- 15,000 a year, for a model helicopter's rotor head.
- Job: tie the two blade grips together across the head, and let them pivot for pitch.
- Datum: the middle of the head. Both sides are alike.
- O-rings with 3 mm bores carry it at 4.5 and 6.5 mm out. Between them it passes a 4 mm hole and must not touch.
- Ball bearings with 3 mm bores sit at 9 to 12 and 18 to 21 mm out. A 3 mm thrust bearing sits at 14.2 to 17.7.
- The outermost bearing's inner ring must be held against an outward pull of 410 N, at 2,800 rpm. Blade lift adds bending, greatest near the inner bearing.
- A folded blade's root swings past 24.9 mm out, so everything must end before that.
- The grips are taken off with hand tools after a crash.

The bearings fix the diameter at 3 mm, so strength has to come from the steel. I use 42CrMo4, turned and tapped soft, then hardened, tempered to about 36 HRC and ground. That keeps it tough, since a crash should bend it before it snaps.

It is 42 mm long and ends level with the outer bearings. An M2 screw and washer in each end hold the stack, and a 2 mm head on a 0.6 mm washer stops at 23.6 mm, short of the blade root. The screw sees 410 / 2.07 = 200 MPa. The steel around the thread, 3.9 mm², sees 105 MPa. That wall is only 0.5 mm thick and is the part's weak spot.

The threads are 5 mm deep and their drill points end about 14.5 mm out. The spindle is therefore solid at the inner bearing, where it bends most.

CAD program (build123d, mm):

```python
"""Spindle."""

import math
from build123d import *

X, Y, Z = Vector(1, 0, 0), Vector(0, 1, 0), Vector(0, 0, 1)
SIDES = (1, -1)  # left, right
PITCH = {1.6: 0.35, 2: 0.4, 2.5: 0.45, 3: 0.5}  # ISO metric coarse threads
SPINDLE_LENGTH = 42


def at(point, z_dir=Z, x_dir=None):
    return Plane(Vector(point), x_dir=x_dir, z_dir=z_dir).location


def outline(points):
    """A face through the corners (x, y) or (x, y, radius)."""
    edges, ends = [], []
    for before, corner, after in zip([points[-1], *points], points, [*points[1:], points[0]]):
        here, radius = Vector(corner[:2]), corner[2] if corner[2:] else 0
        back, on = ((Vector(p[:2]) - here).normalized() for p in (before, after))
        half = math.radians(back.get_angle(on)) / 2
        run = radius / math.tan(half)
        ends.append((here + back * run, here + on * run))
        if radius:
            edges.append(Edge.make_three_point_arc(ends[-1][0], here + (back + on).normalized() * radius * (1 / math.sin(half) - 1), ends[-1][1]))
    edges += [Edge.make_line(a[1], b[0]) for a, b in zip(ends, [*ends[1:], ends[0]]) if (a[1] - b[0]).length > 1e-6]
    face = Face(Wire(edges))
    return face if face.normal_at().Z > 0 else -face


def boss(start, toward, d, height, draft=0, mode=Mode.ADD):
    with Locations(at(start, toward)):
        if draft:
            Cone(d / 2, d / 2 - height * math.tan(math.radians(draft)), height, align=(Align.CENTER, Align.CENTER, Align.MIN), mode=mode)
        else:
            Cylinder(d / 2, height, align=(Align.CENTER, Align.CENTER, Align.MIN), mode=mode)


def bore(start, toward, d, depth, draft=0):
    boss(start, toward, d, depth, draft, Mode.SUBTRACT)


def drilled(start, toward, d, depth):
    """A blind hole that ends in the drill's point."""
    revolve(at(start, toward) * (Plane.XZ * outline([(0, 0), (d / 2, 0), (d / 2, depth), (0, depth + 0.3 * d)])), Axis(start, toward), mode=Mode.SUBTRACT)


def tapped(start, toward, d, depth):
    """A blind thread, with the tap drill two and a half pitches deeper."""
    drilled(start, toward, d - PITCH[d], depth + 2.5 * PITCH[d])
    bore(start, toward, d, depth)


def spin(profile, axis=Axis.Z, mode=Mode.ADD):
    """Revolves corners (radius, height) about the axis."""
    revolve(at(axis.position, axis.direction, Y if abs(axis.direction.X) > 0.9 else X) * (Plane.XZ * outline(profile)), axis, mode=mode)


def sleeve(bore_d, outside, z0, z1, edge=0.2):
    """The profile of a plain bush or pin, chamfered outside."""
    r = outside / 2
    return [(bore_d / 2, z0), (r - edge, z0), (r, z0 + edge), (r, z1 - edge), (r - edge, z1), (bore_d / 2, z1)]


SPINDLE_PROFILE, SPINDLE_THREADS = sleeve(0, 3, -SPINDLE_LENGTH / 2, SPINDLE_LENGTH / 2, 0.1), [(k * SPINDLE_LENGTH / 2, -k, 2, 5) for k in SIDES]
profile = SPINDLE_PROFILE
threads = SPINDLE_THREADS

with BuildPart() as piece:
    spin(profile)
    for z, toward, d, depth in threads:
        tapped((0, 0, z), Z * toward, d, depth)

result = piece.part
```
